A 40 mm square steel tube with a 2 mm wall stands upright on a 6 mm steel foot plate and carries the upper half of a serving robot. Its trays hang out in front, so the joint is mostly pulled forward. Please add a stiffener at the front of that joint.

Measured from the tube's front face, the foot plate reaches 120 mm ahead. Two 30 mm cable holes in it are centred 80 mm ahead and 30 mm to either side of the middle, and must stay open. With full trays and someone shoving the head, the moment at the foot reaches 113 N m. The joint is indoors and out of sight. Quantity: 200 a year.

A forward moment presses the front of the joint together, so one upright plate on the centre line works in its own plane. It is laser-cut from 4 mm S235, welded to tube and foot, and powder coated with them.

It reaches 85 mm along the foot and 110 mm up the tube. Being 4 mm thick on the middle line, it passes between the cable holes with 13 mm on each side.

The sloping edge saves the corner that carries little. Both tips are cut off 10 mm wide, because a sharp point would melt away under the weld.

The inner corner is cut off at 45 degrees, 8 mm each way, to clear the weld between the tube's front face and the foot. A square corner would land on that 3 mm bead, which would keep the plate from seating on both. The cut leaves 77 mm on the foot. If the plate took the whole moment alone at its base, the stress would be 113,000 / (4 × 77² / 6) = 29 MPa, far below the 235 MPa at which S235 yields.

The part in FreeCAD (millimetres):

```python
"""Mast gusset, drawn lying flat: x runs forward from the tube's front face, y runs up from the foot plate, and the centre line is at z = 2."""

import FreeCAD as App
import Part
from FreeCAD import Vector

STEEL_T = 4
GUSSET = (85, 110)
GUSSET_CUT = 8  # the inner corner is cut off so far each way, and clears the weld between tube and foot

outline = Part.makePolygon([
    Vector(GUSSET_CUT, 0, 0),
    Vector(GUSSET[0], 0, 0),
    Vector(GUSSET[0], 10, 0),
    Vector(10, GUSSET[1], 0),
    Vector(0, GUSSET[1], 0),
    Vector(0, GUSSET_CUT, 0),
    Vector(GUSSET_CUT, 0, 0),
])

result = Part.Face(outline).extrude(Vector(0, 0, STEEL_T))
Part.show(result)
```
